Design the hot plate of a peroxide evaporator, kept at 130 to 150 °C. A finned aluminium core, 97.6 mm in diameter, stands on its top and is pulled down by four M4 screws at ±27, ±27 mm from the centre. A chamber flange, 110 mm square, seals on the same face through a 1 mm gasket; its four M4 screws at ±46, ±46 run on through ceramic spacers below into the deck. Heat comes from a 600 W cartridge, 16 mm in diameter and 110 mm long, of which 2 mm stay outside. One side also takes an M6 temperature probe with 10 mm of thread and a thermal cut-out, 17 mm across, on two M3 screws 24 mm apart. 200 are made a year.

Heat must spread from one cartridge to the whole core, so the plate is solid 6061. It is 110 mm square to match the flange and 25 mm thick, which leaves 4.5 mm above and below the heater bore and a flat side tall enough for the cut-out.

The 16 mm bore runs right through at mid-thickness and is reamed, because a loose cartridge overheats. At 600 W over π × 16 × 108 mm the load is 11 W/cm². An M4 set screw from below holds the cartridge.

Both faces are milled flat, one for heat contact and sealing, the other for the spacers. Eight plain 4.5 mm holes pass the core and flange screws. Probe and cut-out share one side, 28 and 26 mm either side of the heater, so their threads clear its bore and their wires leave together.

CAD program (CadQuery, mm):

```python
"""Heater block."""

import cadquery as cq

SIDES = (-1, 1)  # both ways along x
PITCH = {3: 0.5, 4: 0.7, 5: 0.8, 6: 1, 8: 1.25}  # ISO metric coarse


def pair(x, y):
    return [(x, -y), (x, y)]


def corners(x, y):
    return pair(-x, y) + pair(x, y)


CORE_SCREWS = corners(27, 27)
BLOCK_W = 110
BLOCK_T = 25
BLOCK_HOLES = corners(46, 46)
HEATER_D, CUTOUT_X, CUTOUT_PITCH, PROBE_X = 16, 26, 12, -28

face = -BLOCK_W / 2
front = cq.Workplane("XZ", origin=(0, face, BLOCK_T / 2))


def tapped(body, d, points, depth):
    """Blind threads in the front, with their core holes three pitches deeper."""
    return (
        body.copyWorkplane(front)
        .pushPoints(points)
        .hole(d, depth)
        .copyWorkplane(front)
        .pushPoints(points)
        .hole(d - PITCH[d], depth + 3 * PITCH[d])
    )


part = (
    cq.Workplane("XY")
    .box(BLOCK_W, BLOCK_W, BLOCK_T, centered=(True, True, False))
    .edges("|Z")
    .fillet(4)
    .faces(">Z")
    .workplane(origin=(0, 0, BLOCK_T))
    .pushPoints(BLOCK_HOLES + CORE_SCREWS)
    .hole(4.5)
    .copyWorkplane(front)
    .pushPoints([(0, 0)])
    .hole(HEATER_D)
    .cut(cq.Workplane("XY").circle(4 / 2).extrude(BLOCK_T / 2))
)
part = tapped(part, 6, [(PROBE_X, 0)], 12)
part = tapped(part, 3, [(CUTOUT_X + s * CUTOUT_PITCH, 0) for s in SIDES], 7)

result = part
```
